A relay's armature rocks 2.9° on an edge; this part ties two live contact blades to it and drives a flag. Sizes are from that edge: ahead (toward the contacts), behind, up, and sideways from the middle.

- Armature: 1.2 mm steel, top 1.2 mm up, from 1.7 mm behind to 13.1 mm ahead. In the middle a tail, 2.2 mm wide, runs back to 4.7 mm and holds a spring 3.6 mm across. Two 1.7 mm holes, 3.9 mm ahead, 3.2 mm sideways.
- Blades: 0.25 x 2.8 mm, 6.6 mm sideways, 3.14 mm up, from 6 mm behind to contacts 17.4 mm ahead, pushed up by 0.5 N each.
- A 1.9 mm jacketed lead rises to each blade 4.7 mm behind.
- Blades to armature, at 250 V: 3 mm through air, 4 mm over surfaces. UL 94 V-0.
- Flag: 1 mm pegs, 10.4 mm ahead, 4.4 mm up. It must not fall open before the cover is on.
- Cover: 18.5 mm inside; side rails 6.6 mm up must stop a lift of 0.95 mm.
- 2,000,000 a year.

Both blades must lie in one plane and stay insulated from the iron, so I mould the carrier round them in glass-filled PBT V-0. Two 1.6 mm posts pass through the armature and are heat-staked below. The contacts lever at them over the armature's rear edge with 1 x 19.1 / 5.6 = 3.4 N, under 1 MPa in the posts.

In front, a bare blade would be about 2 mm from the armature. A shield 1 mm thick runs between them to 14 mm, past the armature's nose. Behind, the gap would be 2.1 mm, so skirts hang 1.2 mm below the armature. I estimate 4.1 mm over the surface, still to be tested.

Clips with a throat narrower than the jacket hold the leads, so that movement does not work on the solder.

Two cheeks, 18 mm across, carry the flag in 1.15 mm holes with ramps for its pegs. A post between them keeps the flag from falling open. Stops on the cheeks end 6.05 mm up, 0.4 to 0.5 mm under the cover's rails.

The part in build123d (millimetres):

```python
"""Carrier."""

from math import cos, radians, sin, tan
from build123d import *

DRAFT = 0.5
PIN_T = 0.5
COLUMN = 6.6
NC_Z = 23.8
HEAD_W = 4
LEAD_D = 1.9
LEAD_HOLE = 1.2  # a pole's lead is hooked through an eye in its blade
HINGE_Y = 9.3
HINGE_Z = 17.8
ARM_T, ARM_HEEL, SWING = 1.2, -1.7, 2.9  # armature and its stroke in degrees
POST_X, POST_Y, POST_D, POST_HEAD = 3.2, 3.9, 1.6, (2.6, 0.6)
POSTS = ((POST_X, POST_Y), (-POST_X, POST_Y))
CONTACT_Y = 26.5
BUTTON_H = 0.7
RIVET_HOLE = 1.35
BLADE_T, BLADE_W, KEY_W, BLADE_TAIL, LEAD_Y = 0.25, 2.8, 3.4, -6, -4.7  # it is wider where it keys into the carrier
KINK_Y = 9.2
KINK = 1.5
KINK_R = 2
ROCKED = Location((0, HINGE_Y, HINGE_Z), (SWING, 0, 0))
BUTTON = (ROCKED.inverse() * Pos(0, CONTACT_Y, NC_Z - (PIN_T + BLADE_T) / 2 - 2 * BUTTON_H)).position
BLADE_Z = BUTTON.Z - (BUTTON.Y - KINK_Y) * tan(radians(KINK))
REACH = (BUTTON.Y - KINK_Y) / cos(radians(KINK)) - radians(KINK) * KINK_R
CARRIER_Y, CHEEK_Y, CHEEK_X, CHEEK_T = (-2.8, 8.7), (-1.1, 12.8), 8.1, 0.9
SHIELD_Y, SHIELD_Z, SKIRT_H = 14, 2.2, 1.2  # shield and skirt keep the blades 3 through air and 4 over plastic from the iron
FLAG_T = 0.8
FLAG_TOP = 26.2
PEG_Y, PEG_Z, PEG_D, PLAY = 19.5, 22.7, 1, 0.15
PEG_SEAT = (ROCKED.inverse() * Pos(0, PEG_Y, PEG_Z)).position
FLAG_STOP = FLAG_TOP - FLAG_T - 0.1 - HINGE_Z - SHIELD_Y * sin(radians(SWING))


def across(y):
    """The plane at y that faces backward, toward -Y."""
    return Plane.XZ.offset(-y)


def profile(corners):
    """A face from its corners, (x, y) or (x, y, radius)."""
    with BuildSketch() as face:
        with BuildLine():
            Polyline([c[:2] for c in corners], close=True)
        make_face()
        for x, y, r in (c for c in corners if len(c) == 3):
            fillet(face.vertices().sort_by_distance((x, y, 0))[0], r)
    return face.sketch


def span(x0, x1, y0, y1, *radius):
    return profile([(x0, y0, *radius), (x1, y0, *radius), (x1, y1, *radius), (x0, y1, *radius)])


def flipped(corners):
    return [(-x, *rest) for x, *rest in reversed(corners)]


def both(half):
    return half + flipped(half)


BLADE_ROOT = [(BLADE_W / 2, BLADE_TAIL, 0.8), (BLADE_W / 2, -1.2), (KEY_W / 2, -0.8), (KEY_W / 2, 7.2), (BLADE_W / 2, 7.6)]
BLADE_TIP = [(BLADE_W / 2, REACH - 3), (HEAD_W / 2, REACH - 2), (HEAD_W / 2, REACH + 2, 1)]


def rod(d, z0, z1, at=((0, 0),)):
    with BuildPart() as rods:
        with BuildSketch(Plane.XY.offset(z0)):
            with Locations(*at):
                Circle(d / 2)
        extrude(amount=z1 - z0)
    return rods.part


KINKED = Pos(0, KINK_Y, KINK_R + BLADE_T / 2) * Rot(KINK, 0, 0) * Pos(0, 0, -KINK_R - BLADE_T / 2)


def make_contact_spring():
    with BuildPart() as blade:
        with BuildSketch():
            add(profile(both(BLADE_ROOT + [(BLADE_W / 2, KINK_Y)])))
            with Locations((0, LEAD_Y)):
                Circle(LEAD_HOLE / 2, mode=Mode.SUBTRACT)
        extrude(amount=BLADE_T / 2, both=True)
        revolve(blade.faces().sort_by(Axis.Y)[-1], Axis((0, KINK_Y, KINK_R + BLADE_T / 2), (1, 0, 0)), KINK)
        with BuildSketch(Plane(KINKED)):
            add(profile(both([(BLADE_W / 2, 0)] + BLADE_TIP)))
            with Locations((0, REACH)):
                Circle(RIVET_HOLE / 2, mode=Mode.SUBTRACT)
        extrude(amount=BLADE_T / 2, both=True)
    return blade.part


staked = True

(rear, front), (heel, toe), outer = CARRIER_Y, CHEEK_Y, CHEEK_X + CHEEK_T
body = profile(both([(2.2, heel), (2.2, rear), (outer - 0.1, rear), (outer - 0.1, heel), (outer, heel),
                     (outer, toe), (CHEEK_X, toe), (CHEEK_X, front)]))
upper = profile(both([(1.5, 1.2), (1.5, 3.4), (CHEEK_X, 3.4), (CHEEK_X, heel), (outer, heel),
                      (outer, toe), (CHEEK_X, toe), (CHEEK_X, front)]))
deck, top, clip = 4.2, 5.7, LEAD_D / 2 + 0.8
with BuildPart() as carrier:
    with BuildSketch(Plane.XY.offset(ARM_T)):
        add(body)
    extrude(amount=deck - ARM_T)
    with BuildSketch(Plane.XY.offset(deck)):  # cross block and cheeks
        add(upper)
    extrude(amount=top - deck)
    for x in CHEEK_X, -outer:  # shock stop above the hinge, apron beside the armature
        with BuildSketch(Plane.YZ.offset(x)):
            add(profile([(0, top), (3, top), (2.2, top + 0.35), (0.4, top + 0.35)]))
            add(profile([(6, ARM_T), (7.8, 0.1), (toe, 0.1), (toe, ARM_T)]))
        extrude(amount=CHEEK_T)
    with BuildSketch(Plane.XY.offset(ARM_T)):  # shield between the blades and the armature
        add(profile(both([(CHEEK_X, front), (CHEEK_X, toe), (5.5, SHIELD_Y)])))
    extrude(amount=SHIELD_Z - ARM_T)
    with BuildSketch(Plane.XY.offset(SHIELD_Z)):  # post that stops the flag from falling outward
        with Locations((0, SHIELD_Y - 0.9)):
            Rectangle(1.2, 1.6)
    extrude(amount=FLAG_STOP - SHIELD_Z, taper=1)
    with BuildSketch(Plane.XY.offset(ARM_T)):  # skirts behind the armature
        add(span(2.2, outer - 0.1, rear, ARM_HEEL - PLAY))
        mirror(about=Plane.YZ)
    extrude(amount=-ARM_T - SKIRT_H, taper=DRAFT)
    with BuildSketch():  # clips that grip the leads' jackets
        with Locations((COLUMN, LEAD_Y), (-COLUMN, LEAD_Y)):
            add(profile(both([(clip, -clip, 1), (clip, rear + 0.2 - LEAD_Y)])))
            Circle(LEAD_D / 2, mode=Mode.SUBTRACT)
            add(profile(both([(0.8, -clip), (0.5, 0)])), mode=Mode.SUBTRACT)
    extrude(amount=-SKIRT_H)
    with BuildSketch(Plane.XY.offset(top)):  # coring
        with Locations((0, 6)):
            Circle(1.3)
    extrude(amount=-2, taper=5, mode=Mode.SUBTRACT)
    with BuildSketch(Plane.XY.offset(ARM_T)):  # coring between the blades
        with Locations((0, 1.1), (0, 6.6)):
            RectangleRounded(7.2, 2.4, 0.5)
    extrude(amount=1.6, taper=2, mode=Mode.SUBTRACT)
    with BuildSketch(Plane.YZ):  # bearings of the flag
        with Locations((PEG_SEAT.Y, PEG_SEAT.Z)):
            Circle((PEG_D + PLAY) / 2)
    extrude(amount=outer, both=True, mode=Mode.SUBTRACT)
    with BuildSketch(across(PEG_SEAT.Y)):  # ramps that lead its pegs in
        add(profile(both([(CHEEK_X, top - 0.65), (CHEEK_X + 0.45, top)])))
    extrude(amount=0.7, both=True, mode=Mode.SUBTRACT)
    add(rod(POST_D, 0, ARM_T, POSTS))  # posts, heat-staked under the armature
    head_d, head_h = POST_HEAD
    add(rod(head_d, -head_h, 0, POSTS) if staked else rod(POST_D, -head_h * (head_d / POST_D) ** 2, 0, POSTS))
    with Locations((COLUMN, 0, BLADE_Z), (-COLUMN, 0, BLADE_Z)):
        add(make_contact_spring(), mode=Mode.SUBTRACT)

result = carrier.part
```
